Loose wires and fingers must stay off the encoder board at the rear of a robot drive. Design its cap; we build 3,000 a year.

Take z = 0 at the brake's rear face. Four posts with M2.5 threads stand on a 34 mm square, 7.5 mm high. The board, 62 mm across and 1.6 mm thick, with a 22 mm hole in the middle, lies on them. Its two sockets sit 23 mm from the centre on opposite sides, with 8 and 10 contacts at 1.25 mm pitch, and are plugged from above with the cap on. A 20 mm tube, which turns slowly, ends level with the board's top; an 8 mm bundle of wires leaves it and bends aside. A 1 mm sheet bracket for that bundle lies on the cap, over two of the posts, under the same screws; the other two screws have washers 6 mm across. All four get 0.5 N m and must not work loose.

The drive goes into its link, cap first, through an 82 mm hole. The cap must be flame retardant.

3,000 a year pay for a mould, and PC-ABS V0 meets the flame demand. The cap is a 1.5 mm shell, 66 mm across at the top and 66.7 mm at the rim with its 1.5° draft, so it passes the 82 mm hole with over 7 mm all round.

At 0.5 N m an M2.5 screw pulls about 1,000 N, under which plastic would creep and the screw come loose. The four bosses therefore have 4 mm holes for steel sleeves, 5 mm long, which stand on the board and carry that force. This sets the cap's top at 14.1 mm.

A 22 mm opening in the middle lets the bundle bend aside, with 7 mm all round it. It is no wider than the board's own hole: at 28 mm, a ring of the board 3 mm wide would lie bare, 5 mm below the cap's top, where a fingertip reaches it. Two windows, 15 × 7.5 and 17.5 × 7.5 mm, admit the plugs. The rim ends 0.8 mm above the brake, so a gate scar on it touches nothing.

The part in OpenSCAD (millimetres):

```openscad
// Encoder cap large.

$fn = 96;

DRAFT = 1.5;
LIMITER_D = 4;  // a split steel sleeve round each screw through plastic takes the clamping force
BOARD = 1.6;
RING_Z = [0.5, 5];
READ_GAP = 1.5;
READ_HEAD = [6, 5, 1];
POST = RING_Z[1] + READ_GAP + READ_HEAD[2];
CAP_BOSS = 5;
CAP_WALL = 1.5;
CAP_GAP = 0.8;  // the gap under the cap's rim clears its gate
CAP_HEIGHT = POST + BOARD + CAP_BOSS;

board_d = 62;
bore = 22;
posts = 17;  // half the side of their square
plug_r = 23;
out_pins = 10;  // of the encoder board's second socket
cap_r = board_d / 2 + 2;

BUS_PINS = 6;  // of each bus socket
HEAT_PINS = 2;  // an encoder board's first socket also takes the thermistor in its motor's winding

WINDOW_DRAFT = 3;
ceiling = CAP_HEIGHT - CAP_WALL;
board_top = POST + BOARD;
inside = cap_r - CAP_WALL;
boss_r = LIMITER_D / 2 + 1.2;
eps = 0.01;

function drafted(r, height, draft = DRAFT) = r + height * tan(draft);

// A drafted round body from z = bottom to z = top, where its radius is r before the fillet.
module drafted_body(r, bottom, top, fillet_r, steps = 24) {
    centre = [drafted(r, fillet_r) - fillet_r / cos(DRAFT), top - fillet_r];
    rotate_extrude($fn = 240)
        polygon(concat(
            [[0, bottom], [drafted(r, top - bottom), bottom]],
            [for (i = [0:steps])
                let (a = DRAFT + (90 - DRAFT) * i / steps)
                centre + fillet_r * [cos(a), sin(a)]],
            [[0, top]]
        ));
}

module at_posts() {
    for (x = [-posts, posts], y = [-posts, posts])
        translate([x, y, board_top])
            children();
}

// A round opening through the ceiling, narrower towards the outside.
module opening(r) {
    translate([0, 0, ceiling - eps])
        cylinder(
            h = CAP_WALL + 2 * eps,
            r1 = drafted(r, eps, WINDOW_DRAFT),
            r2 = drafted(r, -CAP_WALL - eps, WINDOW_DRAFT)
        );
}

module window(length, width, corner_r) {
    hull()
        for (i = [-1, 1], j = [-1, 1])
            translate([i * (length / 2 - corner_r), j * (width / 2 - corner_r), 0])
                opening(corner_r);
}

// Black cap over the encoder board, with a way for the harness and two windows for plugs.
module encoder_cap() {
    difference() {
        union() {
            difference() {
                drafted_body(cap_r, CAP_GAP, CAP_HEIGHT, 2);
                drafted_body(inside, CAP_GAP - eps, ceiling, CAP_WALL / 2);
            }
            at_posts()
                cylinder(
                    h = ceiling - board_top + eps,
                    r1 = boss_r,
                    r2 = drafted(boss_r, ceiling - board_top + eps)
                );
        }
        at_posts()
            translate([0, 0, -eps])
                cylinder(
                    h = CAP_BOSS + 2 * eps,
                    r1 = drafted(LIMITER_D / 2, CAP_BOSS + eps),
                    r2 = drafted(LIMITER_D / 2, -eps)
                );
        opening(bore / 2);  // no wider than the board's hole, so that fingers stay off the board
        for (plug = [[-1, BUS_PINS + HEAT_PINS], [1, out_pins]])
            translate([0, plug[0] * (plug_r + 0.5), 0])
                window(1.25 * plug[1] + 5, 7.5, 1);
    }
}

encoder_cap();
```
